- Last housing of a robot's wrist: swings about axis A and holds the tool flange, which turns about axis B. The axes cross at right angles at the datum; x runs along B, y along A.
- Drive hub on a face at y = −50: 45 mm spigot, six M5 screws and one 4 mm dowel on a 57 mm circle. A 42 mm bevel pinion enters through it.
- Flange bearing: 90 mm outside, 13 mm wide, its back at x = 53. The cap's face is at x = 68, with eight M3 screws on a 97 mm circle.
- Bevel wheel: 84 mm across from x = 21.5 to 27, coned to 68 mm at its rear end, x = 17.5; its front end is at x = 53. Its locknut, 66 mm across, starts at x = 15.5.
- Rear shaft seal: 58 mm outside, 4 mm wide, its back at x = 9.
- Torque about A: 76 N·m rated, 190 peak. Load moment 44 N·m.
- Grease inside, with an outlet. Keep it light.
- 200 a year.

Two crossing bores in a light shell suit a casting: A356 in sand, round one core, milled along each axis in turn.

The barrel is 104 mm across. That leaves 7 mm of wall round the bearing and 9 mm round the wheel's room, which at 86 mm clears the wheel by 1 mm. Where the hub's face cuts the barrel flat, both are 2 mm thinner. The cap's M3 screws run in the 7 mm wall with 2 mm of metal each side; larger ones would thin it further. They hold: the load moment puts 4 × 44 / (8 × 0.097) = 230 N on each. Peak torque about A puts up to 4 × 190 / (8 × 0.097) = 980 N on each, a third of the proof load of an M3 of class 8.8.

On the hub's side an 84 mm round cheek is milled flat at y = −50. Its six M5 threads take 76 / (6 × 0.0285) = 444 N each at rated torque. At peak they take 1.1 kN, where the dowel helps friction.

Bearing bore, wheel room and seal seat step down from the front, so one set-up cuts them all in line. An M10 plug hole opposite the cheek lets grease out.

The model, in FreeCAD:

```python
"""Wrist housing."""

import math
import FreeCAD as App
import Part
from FreeCAD import Vector

CENTRE = ((0, 0),)


def circle(pcd, count, first=0):
    return spokes(pcd, *(first + 360 * k / count for k in range(count)))


def spokes(pcd, *angles):
    return tuple((pcd / 2 * math.cos(math.radians(a)), pcd / 2 * math.sin(math.radians(a))) for a in angles)


def on_x(x):
    return App.Placement(Vector(x, 0, 0), App.Rotation(Vector(0, 1, 0), Vector(0, 0, 1), Vector(1, 0, 0)))


def on_y(y, way=1, at=(0, 0)):
    return App.Placement(Vector(at[0], y, at[1]), App.Rotation(Vector(1, 0, 0), Vector(0, 0, -way), Vector(0, way, 0)))


def shifted(plane, x, y, z):
    return plane * App.Placement(Vector(x, y, z), App.Rotation())


PITCH = {3: 0.5, 4: 0.7, 5: 0.8, 6: 1, 8: 1.25, 10: 1.5, 12: 1.75, 16: 2}
DOWEL = {4: (12, 3.8), 12: (24, 11.8)}  # ISO 2338: length, and the drill before the reamer
STOCK = 3  # machining stock on castings
TIGHT = 0.02  # taken off a bore that grips
LEAD_IN = 0.5
MARK_W = 2  # width of the zero mark for axis A
J6_BEARING = dict(bore=60, d=90, width=13)
J6_TAIL_SEAL = dict(bore=50, d=58, width=4)
PLUG_D = 10
WRIST_FACE = 50
# grip: from the joint face to under the head
J5_HUB_BOLTS = dict(size=5, length=30, grip=22, points=spokes(57, 60, 108, 156, -60, -108, -156))
J5_PILOT, J5_DOWEL = 45, spokes(57, 180)
DOWEL_D = 4
DOWEL_TIGHT = DOWEL_D - TIGHT
WRIST_D, WRIST_REAR, WRIST_FRONT, CHEEK_D, CHEEK_IN = 104, 6, 68, 84, 27
J6_BEARING_X = 53
J6_TAIL_X = 9
WRIST_PLUG = on_y(WRIST_D / 2 - 1.5, 1, (40, 0))  # the grease outlet
J6_CAP_BOLTS = dict(size=3, length=20, grip=14, points=circle(97, 8, 22.5))


def half_section(profile):
    """The half section of a round piece from its corners (diameter, z) or (diameter, z, chamfer)."""
    points = chamfered(profile)
    return Part.Face(Part.makePolygon(points + points[:1]))


def chamfered(profile):
    """The corners of a profile in the XZ plane, with its chamfers cut."""
    spots, out = [Vector(p[0] / 2, 0, p[1]) for p in profile], []
    for k, (corner, p) in enumerate(zip(profile, spots)):
        if len(corner) > 2:
            for q in (spots[k - 1], spots[(k + 1) % len(spots)]):
                out.append(p + (q - p).normalize() * corner[2])
        else:
            out.append(p)
    return out


def oblong(x0, x1, y0, y1, radius):
    """A flat face with rounded corners."""
    centres = (
        (x1 - radius, y1 - radius, 0),
        (x0 + radius, y1 - radius, 90),
        (x0 + radius, y0 + radius, 180),
        (x1 - radius, y0 + radius, 270),
    )
    arcs = []
    for x, y, first in centres:
        angles = [math.radians(first + a) for a in (0, 45, 90)]
        arcs.append([Vector(x + radius * math.cos(a), y + radius * math.sin(a), 0) for a in angles])
    edges = []
    for k, arc in enumerate(arcs):
        edges.append(Part.Arc(*arc).toShape())
        edges.append(Part.LineSegment(arc[2], arcs[(k + 1) % 4][0]).toShape())
    return Part.Face(Part.Wire(edges))


def drafted(x0, x1, width, reach, taper=1.2):
    """A block that narrows both ways from the parting at z = 0."""
    draft = reach * math.tan(math.radians(taper))
    corners = [
        (x0, 0), (x0 + draft, reach), (x1 - draft, reach),
        (x1, 0), (x1 - draft, -reach), (x0 + draft, -reach),
    ]
    points = [Vector(x, -width / 2, z) for x, z in corners]
    return Part.Face(Part.makePolygon(points + points[:1])).extrude(Vector(0, width, 0))


def rounds(plane, profile, points=CENTRE):
    """A round shape at each point of a plane."""
    shape = half_section(profile).revolve(Vector(0, 0, 0), Vector(0, 0, 1), 360)
    return [shape.transformed(shifted(plane, x, y, 0).toMatrix()) for x, y in points]


def bore(plane, d, depth):
    """A flat-bottomed or through hole, down from the plane."""
    return [Part.makeCylinder(d / 2, depth).transformed(shifted(plane, 0, 0, -depth).toMatrix())]


def pilot(plane, d, depth):
    """A bore that takes a spigot or a bearing, with its lead-in."""
    return rounds(plane, [(0, 0), (d + 2 * LEAD_IN, 0), (d, -LEAD_IN), (d, -depth), (0, -depth)])


def thread_depth(bolts):
    return math.ceil(2 * (bolts["length"] - bolts["grip"] + 1.5 * PITCH[bolts["size"]])) / 2


def tap(plane, bolts):
    """Blind tapped holes under a joint face, drilled two pitches deeper than the thread."""
    d, depth = bolts["size"], thread_depth(bolts)
    core = round(d - PITCH[d], 1)
    deep = depth + 2 * PITCH[d]
    return rounds(plane, [(0, 0), (d, 0), (d, -depth), (core, -depth), (core, -deep), (0, -deep - 0.182 * core)], bolts["points"])


def dowel_depth(d):
    return DOWEL[round(d)][0] / 2 + 1


def ream(plane, d, points):
    """Blind holes for half of a dowel."""
    deep, drilled = dowel_depth(d), DOWEL[round(d)][1]
    return rounds(plane, [(0, 0), (d, 0), (d, -deep), (drilled, -deep), (drilled, -deep - 1), (0, -deep - 1 - 0.182 * drilled)], points)


def mark(plane, start, end, depth):
    """A zero mark, cut along the plane's x."""
    face = oblong(start - MARK_W / 2, end + MARK_W / 2, -MARK_W / 2, MARK_W / 2, MARK_W / 2 - 0.01)
    return [face.extrude(Vector(0, 0, -depth)).transformed(plane.toMatrix())]


def machine(seats):
    tools = []
    for floor, d, height, fit in seats.values():
        tools += (pilot if fit else bore)(shifted(floor, 0, 0, height), d, height)
    return tools


J5_FACE = on_y(-WRIST_FACE, -1)
CHEEK_MARK = (J5_FACE, -CHEEK_D / 2 - 2, -CHEEK_D / 2 + 1, 4)
# round machined faces and bores of the casting: floor, diameter, height, fit
WRIST_SEATS = {
    "J6 cap face": (on_x(WRIST_FRONT), WRIST_D + 6, STOCK + 2, False),
    "J6 bearing seat": (on_x(J6_BEARING_X), J6_BEARING["d"], WRIST_FRONT - J6_BEARING_X, True),
    "room for the bevel wheel": (on_x(19), J6_BEARING["d"] - 4, J6_BEARING_X - 19, False),
    "room for the nut": (on_x(14.5), 78, 4.5, False),
    "tail seal seat": (on_x(J6_TAIL_X), J6_TAIL_SEAL["d"], 14.5 - J6_TAIL_X, True),
    "tail opening": (on_x(WRIST_REAR - 2), J6_TAIL_SEAL["bore"] + 2, J6_TAIL_X - WRIST_REAR + 2, False),
    "grease pad": (WRIST_PLUG, 18, STOCK, False),
    "J5 face": (J5_FACE, 140, STOCK + 2, False),
    "J5 pilot": (on_y(-CHEEK_IN - 5, -1), J5_PILOT, WRIST_FACE - CHEEK_IN - 5, True),
}


def wrist_outside():
    front = WRIST_FRONT + STOCK + 1
    height = WRIST_FACE + 5 - CHEEK_IN
    cheek = rounds(on_y(-CHEEK_IN, -1), [(0, 0), (CHEEK_D, 0, 5), (CHEEK_D, height), (0, height)])[0]
    block = drafted(-WRIST_FACE - STOCK - 1, -CHEEK_IN - 0.5, 120, 50)
    cheek = cheek.common(block.rotated(Vector(0, 0, 0), Vector(0, 0, 1), 90))
    wrist = rounds(on_x(0), [(0, WRIST_REAR - 1), (74, WRIST_REAR - 1), (WRIST_D, WRIST_REAR + 13, 3), (WRIST_D, front + 1), (0, front + 1)])[0]
    wrist = wrist.common(drafted(WRIST_REAR, front, 120, 60))
    return wrist.fuse(cheek).removeSplitter()


def wrist_room():
    # room for the bevel pair
    return rounds(on_x(0), [(0, WRIST_REAR - 1), (47, WRIST_REAR - 1), (47, 18), (66, 18), (66, 22), (80, 22, 2), (80, WRIST_FRONT + STOCK + 2), (0, WRIST_FRONT + STOCK + 2)])[0]


wrist = wrist_outside().cut(wrist_room())
tools = machine(WRIST_SEATS)
tools += tap(on_x(WRIST_FRONT), J6_CAP_BOLTS)
tools += tap(J5_FACE, J5_HUB_BOLTS)
tools += ream(J5_FACE, DOWEL_TIGHT, J5_DOWEL)
tools += bore(WRIST_PLUG, PLUG_D, 12)
tools += mark(*CHEEK_MARK)
for tool in tools:
    wrist = wrist.cut(tool)

result = wrist.removeSplitter()
Part.show(result)
```
